The small rubber tyres of a robot car are hollow and hold no air. Something inside each must back the tread, so that it doesn't fold when the car turns on the spot.

- Inside: the rim's bed, 49 mm dia.
- Outside: the tyre's inner crown, 59.2 mm dia at its middle and falling slightly to the sides.
- At the sides: the tyre's beads, 17.6 mm apart.
- Load: 2.2 N per wheel, briefly 18 N.
- It is folded into the tyre first, then both are stretched over a 52 mm rim flange by hand.
- It must stay in place without glue.
- 4,000 a year, at next to no cost.

A plain foam ring is enough: it folds into the tyre, stretches over the flange and springs back. It is sliced from extruded tube, so it needs no tool of its own.

The bore is 47.5, which the 49 mm bed stretches by 3 %, so the ring grips without glue. The outside is 58 as cut. Stretched onto the bed it grows to about √(58² - 47.5² + 49²) = 59.2 mm, which just meets the tyre's crown at its middle; the ring's edges are pressed in about 0.6. A larger ring would be squeezed over its whole width before any load came on.

It is 12 wide, which leaves 2.8 mm to each bead. That keeps it off the beads while the tyre is worked over the flange, and lets it bulge under load. How firm the foam must be for the 18 N case is to be tested.

The model, in FreeCAD:

```python
"""Tyre liner."""

import FreeCAD as App
import Part
from FreeCAD import Vector

LINER_D, LINER_BORE, LINER_W = 58, 47.5, 12  # stretched onto the rim's bed

liner = Part.makeCylinder(LINER_D / 2, LINER_W)
liner = liner.cut(Part.makeCylinder(LINER_BORE / 2, LINER_W))

result = liner
Part.show(result)
```
